A pipe inspection robot trails two cables and is pulled out by a recovery line if it dies. This part takes the line and holds the cables, so that neither pulls on the plugs.

Datum: outer face of the robot's tail plate, on its centreline, at the height of the cable axes.

- Tail plate: 4 mm thick, with two 4.5 mm holes, 9 mm either side of centre and 8.2 mm below datum.
- Cables: 6 mm thick, 31 mm either side of centre. Their plugs are 15 mm across, end 42 mm out, and draw back 10 mm to unplug. The socket nuts reach in to 20 mm from centre.
- Cable clips: bought, 10 mm wide, with a 1.2 mm strip under the cable and an M4 hole 11 mm from the cable's axis.
- Line: shackle with an 8 mm pin, 460 N straight back.
- Damp, gritty pipes.
- Two a year.

A T-shaped plate does both jobs. Its stem is 28 mm wide and passes between the socket nuts with 6 mm to spare on each side. The crossbar, 72 by 18 mm, starts 58 mm out, so the plugs can draw back 10 mm and still clear it by 6 mm.

The top face lies 4.2 mm below the cable axes: half a cable and the clip's strip. The clips then hold the cables in line with their sockets. Their M4 threads are 20 mm either side of centre.

I mill it from 8 mm 6061. The two M4 threads in its end lie at mid-thickness, in line with the pull, so the line does not prise the plate off. Each screw takes 230 N. The 9 mm eye leaves 7.5 mm of metal behind it: 460 N over 2 x 7.5 x 8 mm is 3.8 MPa. The inner corners have a 6.5 mm radius for the cutter. The alloy stands up to the damp.

The part in FreeCAD (millimetres):

```python
"""Tow plate. x runs out from the tail plate's outer face; z = 0 is the top face, 4.2 mm below the datum.

The heights in SOCKETS, TOW_TOP and TOW_SCREWS count from the robot's axis, 22 mm below the datum.
"""

import math

import FreeCAD as App
import Part
from FreeCAD import Vector

PITCH = {2: 0.4, 3: 0.5, 4: 0.7, 5: 0.8, 6: 1, 8: 1.25, 16: 1.5, 18: 0.5}
CORE = {2: 1.6, 3: 2.5, 4: 3.3, 5: 4.2, 8: 6.8, 16: 14.5, 18: 17.5}
SOCKETS, TETHER_D = ((31, 22), (-31, 22)), 6
TOW, TOW_STEM, TOW_BAR, TOW_EYE, TOW_SCREW_Y = (76, 72, 8), 28, 18, 9, 9  # plate for the cable clips and a recovery line
CLIP_T = 1.2
CLIP_REACH = 11
TOW_TOP, TOW_X = SOCKETS[0][1] - TETHER_D / 2 - CLIP_T, TOW[0] - TOW_BAR / 2
TOW_SCREWS = [(side * TOW_SCREW_Y, TOW_TOP - TOW[2] / 2) for side in (-1, 1)]
DOWN = Vector(0, 0, -1)
INWARD = Vector(1, 0, 0)  # from the tail plate into the tow plate


def bore(d, depth, start, direction):
    return Part.makeCylinder(d / 2, depth, start, direction)


def tapped(d, depth, start, direction):
    """A blind thread, with the tap drill three pitches deeper."""
    return [
        bore(d, depth, start, direction),
        bore(CORE[d], depth + 3 * PITCH[d], start, direction),
    ]


def upright_edges(shape, x, y):
    """The vertical edges at x, on both sides of the plate at y and -y."""
    return [
        e for e in shape.Edges
        if e.BoundBox.ZLength > TOW[2] - 0.01
        and abs(e.CenterOfMass.x - x) < 0.01
        and abs(abs(e.CenterOfMass.y) - y) < 0.01
    ]


TOW_CLIPS = [Vector(TOW_X, y, 0) for y, _ in SOCKETS]

bar_x = TOW[0] - TOW_BAR
stem = Part.makeBox(TOW_X, TOW_STEM, TOW[2], Vector(0, -TOW_STEM / 2, -TOW[2]))
bar = Part.makeBox(TOW_BAR, TOW[1], TOW[2], Vector(bar_x, -TOW[1] / 2, -TOW[2]))
bar = bar.makeFillet(3, upright_edges(bar, bar_x, TOW[1] / 2) + upright_edges(bar, TOW[0], TOW[1] / 2))
plate = stem.fuse(bar).removeSplitter()
plate = plate.makeFillet(6.5, upright_edges(plate, bar_x, TOW_STEM / 2))

holes = [bore(TOW_EYE, TOW[2], Vector(TOW_X - TOW_EYE / 3, 0, 0), DOWN)]
for spot in TOW_CLIPS:
    holes.append(bore(4, TOW[2], spot - Vector(0, math.copysign(CLIP_REACH, spot.y), 0), DOWN))
for y, z in TOW_SCREWS:
    holes += tapped(4, 9.2, Vector(0, y, z - TOW_TOP), INWARD)

for hole in holes:
    plate = plate.cut(hole)

result = plate.removeSplitter()
Part.show(result)
```
